- Holds a folded drone arm beside the frame during transport. The arm goes in and out by hand, with nothing to undo.
- Datum: a point on a flat, upright mounting face, midway between two M4 screw holes that lie 17 mm above and 17 mm below it.
- The arm is a 40 mm round tube. Its axis passes level with the datum, 75.4 mm out from the face and 12 mm to one side of the screws' line. It runs horizontally, at 7° to the face, and lies farther out on the screws' side. A 6 mm hose runs along it, 32 mm below its axis, and a 3.5 mm lead, 15 mm below the axis and 18 mm farther out from the face.
- The arm enters from outside, straight toward the face.
- It must let go at a pull of 30 to 60 N.
- Each screw comes with a steel sleeve, 5.5 mm outside and 4 mm long under its flange, that takes the clamping force.
- Outdoors, 0 to 40 °C, with crop chemicals.
- 800 a year.

A snap fit that is worked daily wants a tough, flexible plastic, and this one must be as stiff damp as dry, so I mould it in unfilled acetal copolymer (POM), black and UV-stabilised; glass fibre would stiffen the jaws and raise the release force. Acetal stands diluted crop chemicals, but strong acids and bleach attack it. Everything is drawn nearly along the arm, so the C needs no slide. The two screw holes lie across the draw and are drilled afterwards at 5.5 mm for the sleeves.

The C is 14 mm wide with a 42 mm bore. Toward the back of the C, the 7° skew uses 7 × tan 7° = 0.86 mm of the play round the tube, and the tube's oblique section another 20 / cos 7° − 20 = 0.15 mm, 1.01 mm in all. The play is 1 mm at the screws' end of the bore, and the draft widens it to 1.13 mm at the other end, where the tube comes nearest to the back, so 0.12 mm is left. The mouth is 37.2 mm, so each jaw spreads 1.4 mm. The wall thins from about 5.3 mm where each jaw leaves the block to about 4.5 mm near the mouth, which spreads the bending along the jaw.

The release force decides the material. Each jaw is a curved cantilever of about 14 × 5.1 mm (I = 155 mm⁴) on a radius of 23.5 mm, and in acetal of about 2700 MPa, damp or dry, its stiffness is 2700 × 155 / (0.71 × 23.5³) = 45 N/mm. With friction of 0.2 to 0.3 the pull peaks at 0.9 to 1.1 mm times that, or about 40 to 50 N. Warmth softens acetal: at about 3200 MPa at 0 °C the pull is 48 to 59 N, and at about 2200 MPa at 40 °C it is 33 to 41 N, which is within 30 to 60 N but with little to spare. PA6 that has taken up moisture (1000 MPa) would give only 17 N/mm and 15 to 19 N, at least 11 N short of the 30 N needed; stiffer jaws would pass 60 N when the PA6 is dry and three times as stiff. Spread by 1.4 mm, an acetal jaw carries 45 × 1.4 = 63 N about 28 mm from its root, or 63 × 28 / 65 = 27 MPa there, well under acetal's yield of about 65 MPa. The release force is to be tested, at 0 and 40 °C as well.

A pocketed block with ribs of about 2.4 mm and a 3 mm floor carries the C out from the face. Its 4 mm base runs on sideways to reach the screws. At 60 N that flange sees 60 × 12 = 720 N mm across its two holes, or 7 MPa.

The model, in build123d:

```python
"""Clip for a folded arm, moulded in UV-stabilised acetal (POM). x out from the mounting face, y up, z level along the face. The origin is on the face at the middle of the C's width; the brief's datum, between the screws, is at z = 12."""

import itertools
import math
from build123d import *

PIN_X = 163
PIN_Y = 211
ARM_SWEEP = 25
REAR_Z = 443
FOLD = 108
DRAFT = 1
BEAM_X = 93
BEAM_W = 25
BEAM_Z = 413
BEAM_H = 60
BEAM_OUT = BEAM_X + BEAM_W
BEAM_MID = BEAM_Z + BEAM_H / 2
CAP_Y = 124
CAP_T = 12
CAP_SCREW_Y = 22
CAP_SCREW_Z = 17
CLIP_W = 14
CLIP_BASE = 4
CLIP_MOUTH = 37.2
CLIP_R = 25.8
CLIP_SHIFT = 0.7
FRONT_CLIP_Y = 134
LIMITER_D = 5.5
TUBE_D = 40


def sin(angle):
    return math.sin(math.radians(angle))


def cos(angle):
    return math.cos(math.radians(angle))


def tan(angle):
    return math.tan(math.radians(angle))


def aim(at, way=(0, 0, 1)):
    """A place whose z points along way."""
    return Plane(Vector(at), z_dir=Vector(way)).location


def rod(a, b, d, d_end=None):
    plane, length = Plane(Vector(a), z_dir=Vector(b) - Vector(a)), (Vector(b) - Vector(a)).length
    return Solid.make_cone(d / 2, d_end / 2, length, plane) if d_end else Solid.make_cylinder(d / 2, length, plane)


def ring(points):
    return Wire.make_polygon([Vector(*p) for p in points])


def turned(profile, axis="Z"):
    """An outline of (radius, height), revolved."""
    if axis == "Z":
        return Solid.revolve(Face(ring([(r, 0, h) for r, h in profile])), 360, Axis.Z)
    return Solid.revolve(Face(ring([(h, r * cos(-45), r * sin(-45)) for r, h in profile])), 360, Axis.X)


def drilled(holes):
    """Holes (mouth, way, diameter, depth) as a twist drill leaves them."""
    return [turned([(0, 0), (d / 2, 0), (d / 2, depth), (0, depth + d / 2 / tan(59))]).moved(aim(at, way)) for at, way, d, depth in holes]


def grown(outline, by):
    """An anticlockwise outline with each side moved outward."""
    out = []
    for a, b, c in zip(outline[-1:] + outline[:-1], outline, outline[1:] + outline[:1]):
        m, n = (Vector(q[1] - p[1], p[0] - q[0]).normalized() for p, q in ((a, b), (b, c)))
        move = (m + n) * (by / (1 + m.dot(n)))
        out.append((b[0] + move.X, b[1] + move.Y))
    return out


def drafted(outline, z0, z1, angle=DRAFT):
    """An anticlockwise outline at z0, drawn to z1; it narrows by the angle."""
    far = grown(outline, -abs(z1 - z0) * tan(angle))
    ends = [[(x, y, z) for x, y in points] for points, z in ((outline, z0), (far, z1))]
    sides = [Face(ring([ends[0][k - 1], ends[0][k], ends[1][k], ends[1][k - 1]])) for k in range(len(outline))]
    solid = Solid(Shell([Face(ring(ends[0])), Face(ring(ends[1])), *sides]))
    return solid.fix()


def oblong(x0, x1, y0, y1):
    x0, x1, y0, y1 = min(x0, x1), max(x0, x1), min(y0, y1), max(y0, y1)
    return [(x0, y0), (x1, y0), (x1, y1), (x0, y1)]


SIDES = (1, -1)


def clip_x(y):
    """Where a folded arm passes, y past the middle."""
    return PIN_X + (PIN_Y + y) * tan(90 + ARM_SWEEP - FOLD)


CLIP_X = BEAM_OUT + CAP_T
FRONT_CLIP_HOLES = [((CLIP_BASE + 1, z, CAP_Y + CAP_SCREW_Y - FRONT_CLIP_Y), (-1, 0, 0), LIMITER_D, CLIP_BASE + 2) for z in (-CAP_SCREW_Z, CAP_SCREW_Z)]


def jaws(x, y):
    """The C that takes a folded arm, about (x, y), open to +x. Its jaws taper to their tips, and spread 1.4 mm each to let the arm go."""
    half, inner = CLIP_W / 2, TUBE_D / 2 + 1
    outside = turned([(0, -half), (CLIP_R - 0.1, -half), (CLIP_R + 0.1, half), (0, half)]).moved(Pos(x - CLIP_SHIFT, y, 0))
    inside = turned([(0, -half), (inner + 0.13, -half), (inner, half), (0, half)]).moved(Pos(x, y, 0))
    mouth = drafted([(x, y - CLIP_MOUTH / 2), (x + 10, y - CLIP_MOUTH / 2), (x + 13, y - 20.5), (x + 13, y - 30), (x + 30, y - 30), (x + 30, y + 30), (x + 13, y + 30), (x + 13, y + 20.5), (x + 10, y + CLIP_MOUTH / 2), (x, y + CLIP_MOUTH / 2)], half, -half, -DRAFT)
    return outside, [inside, mouth]


def clip_pocket(outline, x, y):
    """A pocket that leaves the C about (x, y) standing."""
    half = CLIP_W / 2
    return drafted(outline, half, 3 - half) - rod((x - CLIP_SHIFT, y, -half), (x - CLIP_SHIFT, y, half), 2 * CLIP_R - 0.4, 2 * CLIP_R - 0.8)


holes = FRONT_CLIP_HOLES

x, y, half = clip_x(FRONT_CLIP_Y) - CLIP_X, REAR_Z - BEAM_MID, CLIP_W / 2
with BuildPart() as clip:
    outside, inside = jaws(x, y)
    add(outside)
    add(drafted([(0, -26), (36, -26), (x - 18, -15), (x - 18, 15), (36, 26), (0, 26)], half, -half))
    add(drafted(oblong(0, CLIP_BASE, -26, 26), half, half + 12, 0.5))
    add(inside, mode=Mode.SUBTRACT)
    for across, s in itertools.product(((CLIP_BASE + 0.2, 12), (14.4, 22.2), (24.6, 33)), SIDES):
        add(drafted(oblong(*across, s * 1.2, s * 23), half, -half + 3), mode=Mode.SUBTRACT)
    add(clip_pocket([(35.5, -23), (x - 18, -12.6), (x - 18, 12.6), (35.5, 23)], x, y), mode=Mode.SUBTRACT)
    add(drilled(holes), mode=Mode.SUBTRACT)

result = clip.part
```
